Before a test switch breaks a current transformer's circuit, a lobe on the opening knife must touch a spring contact that ties it to the return pole beside it, and carry 20 A at up to 4 A/mm². The spring sits on the return pole's flat foot, 10 mm wide, with an M3 thread as datum and an M5 stud 11 mm further along; the knife, 2 mm thick, has its middle plane 20 mm to the side and its pivot 24.5 mm above the foot, 12 mm back from the datum, away from the stud. The lobe has a radius of 15 mm and turns down toward the foot, contact must be made by about 20 degrees, the knife's own post ends 5 mm from the pivot, and 12,000 are needed a year.

The spring has to stand in the lobe's way and then slide aside. It is stamped from 0.8 mm phosphor bronze and formed on a multi-slide.

Its leaf leans 27 degrees across to the next pole and reaches 0.2 mm beyond the knife's middle plane. The knife's face is 1 mm from that plane, so the lobe pushes the leaf 1.2 mm aside. The foot's free 7 mm bends with it, so the stress is 110,000 x 0.8 x 1.2/(2 x 15.6 x (7 + 17.5/3)) = 264 MPa, under the 550 MPa yield.

The throat is 16 mm up, 8.5 mm below the pivot. At 12 mm from the pivot the lobe reaches √(15² - 12²) = 9 mm down, so it still covers it. Above, a shallow 20 degree flare lets the lobe slide on without stubbing, from about 18 degrees.

A 9 mm width gives 7.2 mm², or 2.8 A/mm², and stays 2.5 mm from the post's upright. The 3.1 mm hole fits closely on its M3 screw, because play there would change the contact's depth.

CAD program (OpenSCAD, mm):

```openscad
// Shorting spring. Fixed on the return pole's foot by the stud and a screw, it reaches into the path of the shorting knife's lobe.
// x = 0 is the knife's middle plane and z = 0 the top of the pole's foot; the M3 datum is at x = 20, y = 0, and the stud lies toward -y.

$fn = 96;
eps = 0.01;

CLEAR_M5 = 5.5;
POLE_PITCH = 20;
STUD_V = 40;
POST_V = 17;
POLE_W = 10;
WIPE_R = 12;
WIPE_W = 9;

// reaches past the knife's middle, into the lobe's way; a shallow flare lets the lobe push it aside
t = 0.8;
gap = -0.4;
throat = 16;
lean = 27;
flare = 20;
tip = 6.5;

reach = STUD_V - POST_V - WIPE_R;

function toward(point, length, angle) =
    point + length * [cos(angle), sin(angle)];

// Root, throat and tip of the leaf's centre line; its bends have an inner radius of two thicknesses.
r = 2.5 * t;
x = (gap + t) / 2 - r * (tan((lean + flare) / 2) * sin(lean) + cos(lean) - 1);
foot = [POLE_PITCH, t / 2];
root = [x + (throat - t / 2) * tan(lean), t / 2];
neck = [x, throat];
end = toward(neck, tip, 90 - flare);

// Clockwise bend at a corner of the centre line, between two headings, shifted outward by side.
function bend(corner, from, to, side, steps = 24) =
    let (centre = toward(corner, -r / cos((from - to) / 2), (from + to) / 2 + 90))
    [for (i = [0:steps]) toward(centre, r + side, from + 90 + (to - from) * i / steps)];

// One face of the sheet, from the foot to the tip.
function face(side) = concat(
    [toward(foot, side, 270)],
    bend(root, 180, 90 + lean, side),
    bend(neck, 90 + lean, 90 - flare, side),
    [toward(end, side, 180 - flare)]
);

function reversed(points) = [for (i = [len(points) - 1:-1:0]) points[i]];

// Sheet bent along the centre line in XZ, centred on y.
module strip(width) {
    rotate([90, 0, 0])
        linear_extrude(width, center = true)
            polygon(concat(face(t / 2), reversed(face(-t / 2))));
}

module plate() {
    length = reach + (WIPE_W + POLE_W) / 2;
    linear_extrude(t)
        translate([POLE_PITCH - POLE_W / 2, WIPE_W / 2 - length])
            offset(r = 1) offset(delta = -1)
                square([POLE_W, length]);
}

module pin(place, d, low, high) {
    translate([place[0], place[1], low - eps])
        cylinder(d = d, h = high - low + 2 * eps);
}

difference() {
    union() {
        strip(WIPE_W);
        plate();
    }
    pin([POLE_PITCH, -reach], CLEAR_M5, 0, t);
    pin([POLE_PITCH, 0], 3.1, 0, t);  // close on its screw, which sets the wipe
}
```
